The computer cage on top of our robot has a post at each corner. Design the long rail that joins a front post to a rear one; each side has one at the bottom and one at the top.

Datum: the rail's middle, y along it. The posts' inner faces are at y = ±190, and an M4 screw comes through each, 6 mm above the deck. The deck below, or the roof above, is held by M4 screws at y = -165, -10 and 165. The side wall bears 6 mm outboard of those screws and has M3 screws at y = ±140, level with the post screws.

The roof carries a 1.4 kg radio and a light camera boom. The rail may reach up to 13 mm inward from the side wall, because the frame behind the computer's backplane stands 13.9 mm from that wall, beside the top rail. Across three robots that makes 12 a year, and left and right should not need different parts.

Bar 12 mm square puts the post screw in the middle of the section, 6 mm from the deck and 6 mm from the wall. The rail is 6061-T6, sawn to 380 mm and drilled in a jig.

The end threads are M4, 12 mm deep. With the drill's point they end about 15 mm in, and the nearest upright hole starts at 23 mm, so the two do not meet.

The deck pattern is not symmetric, because its middle screw is at y = -10. Threads that go right through solve this. The three M4 holes can be entered from below or above, and the two M3 holes from either side, so the same bar serves at top and bottom, left and right. The load of a few kilograms is small for this section, and it is the threads that need the metal.

CAD program (CadQuery, mm):

```python
"""Cage rail."""

import cadquery as cq

CAGE_HALF = 190
CAGE_BAR = 12
PITCH = {4: 0.7}


def core_of(d, depth):
    """Diameter and depth of the drill under a tapped hole."""
    return round((d - PITCH[d]) * 10 + 0.1) / 10, depth + 3 * PITCH[d]


CAGE_SCREWS_Y = (-165, -10, 165)
WALL_SCREWS_Y = (-140, 140)
END_TAP = 4
END_DEPTH = 12

core_d, core_depth = core_of(END_TAP, END_DEPTH)

# Blind tapped hole in the end of the bar, with its drill point
end_hole = (
    cq.Workplane("XY")
    .polyline([
        (0, CAGE_HALF),
        (END_TAP / 2, CAGE_HALF),
        (END_TAP / 2, CAGE_HALF - END_DEPTH),
        (core_d / 2, CAGE_HALF - END_DEPTH),
        (core_d / 2, CAGE_HALF - core_depth),
        (0, CAGE_HALF - core_depth - 0.3 * core_d),
    ])
    .close()
    .revolve(360, (0, 0, 0), (0, 1, 0))
)

rail = (
    cq.Workplane("XY")
    .box(CAGE_BAR, 2 * CAGE_HALF, CAGE_BAR)
    .faces(">Z").workplane(origin=(0, 0, 0))
    .pushPoints([(0, y) for y in CAGE_SCREWS_Y])
    .hole(4)
    .faces(">X").workplane(origin=(0, 0, 0))
    .pushPoints([(y, 0) for y in WALL_SCREWS_Y])
    .hole(3)
    .cut(end_hole)
    .cut(end_hole.mirror("XZ"))
)

result = rail
```
